Two gear motors in a robot's hand, one for gripping and one for rolling the claw, must be held side by side behind a gear housing. Their axes are 34 mm apart, one above the other. Each motor is 32 mm across, with a pilot of 16 mm, 2 mm high, and four M3 threads, 8 mm deep, on a 26 mm circle at 45 degrees. From the lower axis, with left and right as seen from the claw, the housing offers M3 threads 18 mm to the left and 22 to the right, at 27 mm below and 45 above. A rotating spindle, 25 mm thick and on the lower axis, ends only 1.5 mm in front of the mounting face. The hand's cavity reaches from 24 mm left to 29 right, and from 46 below to 51 above. The stronger motor gives 6 N m at the peak. Forty are made a year.

The spindle leaves 1.5 mm, and a button head M3 is about 1.7 mm high, so nothing may stand out of the front face. All eight motor screws are therefore countersunk.

The plate is 6 mm thick. An M3 countersink is 1.7 mm deep, which leaves 4.3 mm under the head, and a 12 mm screw still enters the gearbox by 6 mm. The motor's 6 N m puts only 6/(4 x 0.013) = 115 N on each screw.

The plate is 6061-T6, milled with two 16.1 mm pilot bores, 34 mm apart like the axes in the housing. It measures 50 x 83 mm and lies inside the cavity with at least 1 mm to spare. Four plain holes fix it to the housing from behind, so the motors can be mounted on the bench and go in as one unit.

CAD program (build123d, mm):

```python
"""Hand motor plate."""

import math
from build123d import *

def ring(radius, count, start=0):
    """Points evenly spaced on a circle."""
    return [polar(radius, start + 360 * k / count) for k in range(count)]


def polar(radius, angle):
    return (radius * math.cos(math.radians(angle)), radius * math.sin(math.radians(angle)))


CLEAR = {3: 3.4, 4: 4.5, 5: 5.5, 6: 6.6, 8: 9}  # ISO 273 clearance holes
COUNTERBORE = {3: 6, 4: 7.5, 5: 9.5, 6: 10.5}
SUNK_HEAD = 2.24  # ISO 10642, in diameters
G32 = {"d": 32, "long": (34, 36, 12), "tail": 22, "pilot": 16, "bolts": ring(13, 4, 45), "m": 3, "shaft": (6, 20), "key": 2}
ROLL_TEETH = 50
PINION_TEETH = 18
ROLL_CENTRES = (ROLL_TEETH + PINION_TEETH) / 2
MOTOR_PLATE_SCREWS, MOTOR_PLATE_T = [(x, y) for x in (-18, 22) for y in (-27, 45)], 6


def at(x=0, y=0, z=0, up=(0, 0, 1), along=None):
    """A frame whose Z points up and whose X points along."""
    return Plane((x, y, z), along or ((0, 1, 0) if abs(up[0]) > 0.9 else (1, 0, 0)), up).location


def outline(points):
    """A closed sketch through (x, y) corners; a third number rounds that corner."""
    with BuildSketch(mode=Mode.PRIVATE) as sketch:
        with BuildLine():
            Polyline([p[:2] for p in points], close=True)
        make_face()
        for x, y, radius in (p for p in points if len(p) > 2):
            fillet(sketch.vertices().sort_by_distance((x, y, 0))[0], radius)
    return sketch.sketch


def oblong(x, y, radius=0):
    """A rectangle between limits, with round corners."""
    return outline([(a, b, radius) if radius else (a, b) for a, b in ((x[0], y[0]), (x[1], y[0]), (x[1], y[1]), (x[0], y[1]))])


def pad(sketch, z0, z1, on=Location(), mode=Mode.ADD):
    """Extrudes a sketch from z0 to z1 of a frame."""
    extrude(sketch.moved(on * Pos(0, 0, z0)), z1 - z0, Plane(on).z_dir, mode=mode)


def pocket(sketch, z0, z1, on=Location()):
    pad(sketch, z0, z1, on, Mode.SUBTRACT)


def circles(d, points=((0, 0),)):
    with BuildSketch(mode=Mode.PRIVATE) as sketch:
        with Locations(*points):
            Circle(d / 2)
    return sketch.sketch


def turned(points, on=Location(), mode=Mode.ADD):
    """Revolves a half section of (diameter, z) corners about Z; a third number chamfers that corner."""
    with BuildSketch(Plane.XZ, mode=Mode.PRIVATE) as half:
        with BuildLine():
            Polyline([(p[0] / 2, p[1]) for p in points], close=True)
        make_face()
        for d, z, size in (p for p in points if len(p) > 2):
            chamfer(half.vertices().sort_by_distance((d / 2, z, 0))[0], size)
    revolve(half.sketch.moved(on), Axis.Z.located(on), mode=mode)


def holes(on, points, d, depth):
    """Holes down from a face. Tapped holes are drawn at the thread's diameter."""
    pocket(circles(d, points), -depth, 0, on)


def screw_holes(on, points, m, depth, bore=0, sunk=False):
    """Clearance holes for screws of size m: plain, counterbored or countersunk."""
    holes(on, points, CLEAR[m], depth)
    if bore:
        holes(on, points, COUNTERBORE[m], bore)
    for point in points if sunk else ():
        turned([(0, 0), (SUNK_HEAD * m, 0), (0, -SUNK_HEAD * m / 2)], on * Pos(*point), Mode.SUBTRACT)


with BuildPart() as plate:
    pad(oblong((-23, 27), (-33, 50), 3), -MOTOR_PLATE_T, 0)
    screw_holes(at(), MOTOR_PLATE_SCREWS, 3, MOTOR_PLATE_T)
    for y in (0, ROLL_CENTRES):
        holes(at(0, y), [(0, 0)], G32["pilot"] + 0.1, MOTOR_PLATE_T)
        screw_holes(at(0, y), G32["bolts"], 3, MOTOR_PLATE_T, sunk=True)

result = plate.part
```
